Oil mist leaves a grinding machine through an opening in its rear wall and has to turn a right angle into a mist collector that hangs beside it. The duct between them consists of the machine's wall, two flat lids and one upright wall, which is the part wanted.

- The collector draws 1,000 m³/h.
- The opening starts 60 mm from the collector's side and ends 414 mm from it.
- The collector's round inlet is 200 mm in diameter, with its centre 160 mm out from the machine's wall.
- The collector's side starts 20 mm out from the machine's wall.
- The lids are 313 mm apart, and will be cut to this part's outline.
- Room: 440 mm out from the machine's wall, and 665 mm along it from the collector.
- Oil settles on all inner faces.
- The duct carries nothing but itself. Quantity: 60 a year.

One strip of 2 mm DC01 makes both outer sides of the duct and its end at the collector. It is cut by laser, rolled round one corner, bent square at the other, welded to the machine's wall and the lids, and painted.

The long side stands 280 mm out from the machine. Its inner face is then at 278 mm, 18 mm beyond the edge of the inlet, so the inlet stays fully open. The short side closes the duct 474 mm from the collector, which leaves 58 mm between the opening and the sheet for the weld and the lids. The air moves at 1,000 / 3,600 / (0.278 × 0.313) = 3.2 m/s.

The corner between these sides has an inside radius of 80 mm. It leads the air round the turn, and saves the seam that two separate sheets would need. The strip is 313 mm high, so the lids lie on its edges and can be welded from outside.

The end lies flat against the collector. Without it, a slot of 20 × 313 mm, a fifth of the inlet's area, would stay open beside the machine's wall, and the other three edges would only touch the collector. The hole in the end is 206 mm in diameter, 3 mm clear of the inlet all round, with its centre 157.5 mm above the lower lid. Toward the machine's wall, the end laps the collector's side by 37 mm.

The end is welded all along the machine's wall and the lids before the collector is hung, and the beads along the lids are ground flush. The bead along the machine's wall is left whole, as it lies in the 20 mm gap beside the collector. The joint also needs a bead of oil-resistant sealant, laid on the end round the hole; the collector is hung 10 mm off, then pushed against it. Oil that gathers on the lower lid stands against welds, not against the sealant.

The model, in build123d:

```python
"""Mist duct wall. The machine's wall has its outer face at x = 1310, and the collector its side at y = 1090; z points up from the floor."""

from build123d import *

SHEET = 2
MIST_Y = (1090, 1740)
MIST_DUCT_X, MIST_DUCT_Y, MIST_DUCT_Z, MIST_DUCT_R = (1310, 1590), (616, MIST_Y[0]), (1668, 1985), 80
MIST_INLET, MIST_INLET_HOLE = (1470, 1827.5), 206  # x and z of the inlet's centre; the hole is 3 clear of the inlet all round
WAYS = {"+x": (1, 0, 0), "-x": (-1, 0, 0), "+y": (0, 1, 0), "-y": (0, -1, 0), "+z": (0, 0, 1), "-z": (0, 0, -1)}


def inset(span, by):
    return (span[0] + by, span[1] - by)


def mid(span):
    return (span[0] + span[1]) / 2


ADD, CUT = Mode.ADD, Mode.SUBTRACT


def cross_plane(axis, at):
    """The sketch plane across an axis. Its coordinates are (y, z), (x, z) or (x, y)."""
    return {"x": Plane.YZ.offset(at), "y": Plane.XZ.offset(-at), "z": Plane.XY.offset(at)}[axis]


def push(sketch, axis, span, mode=ADD):
    extrude(sketch.sketch, span[1] - span[0], dir=WAYS["+" + axis], mode=mode)


def bore(axis, span, d, centres=((0, 0),)):
    with BuildSketch(cross_plane(axis, span[0])) as sketch:
        with Locations(*centres):
            Circle(d / 2)
    push(sketch, axis, span, CUT)


def folded(axis, span, line, t=SHEET, radius=None):
    """Bent sheet of one section: line runs through the sharp corners of one face, and the sheet lies on its left."""
    radius, corners = radius or t, [Vector(p) for p in line]
    ways = [(b - a).normalized() for a, b in zip(corners, corners[1:])]
    lefts = [Vector(-w.Y, w.X) for w in ways]
    others = [p + (a + b) * (t / (1 + a.dot(b))) for p, a, b in zip(corners, [lefts[0], *lefts], [*lefts, lefts[-1]])]
    with BuildSketch(cross_plane(axis, span[0])) as sketch:
        Polygon(*corners, *others[::-1], align=None)
        for k in range(1, len(line) - 1):
            inner, outer = (others[k], corners[k]) if ways[k - 1].cross(ways[k]).Z > 0 else (corners[k], others[k])
            fillet(sketch.vertices().sort_by_distance(inner)[0], radius)
            fillet(sketch.vertices().sort_by_distance(outer)[0], radius + t)
    push(sketch, axis, span)


with BuildPart() as wall:
    # one strip, drawn in two halves that meet in the long side, as its corners differ in radius
    folded("z", inset(MIST_DUCT_Z, SHEET), [(MIST_DUCT_X[0], MIST_DUCT_Y[0]), (MIST_DUCT_X[1], MIST_DUCT_Y[0]), (MIST_DUCT_X[1], mid(MIST_DUCT_Y))], radius=MIST_DUCT_R)
    folded("z", inset(MIST_DUCT_Z, SHEET), [(MIST_DUCT_X[1], mid(MIST_DUCT_Y)), (MIST_DUCT_X[1], MIST_DUCT_Y[1]), (MIST_DUCT_X[0], MIST_DUCT_Y[1])])  # closes the duct at the collector
    bore("y", (MIST_DUCT_Y[1] - SHEET, MIST_DUCT_Y[1]), MIST_INLET_HOLE, [MIST_INLET])

result = wall.part
```
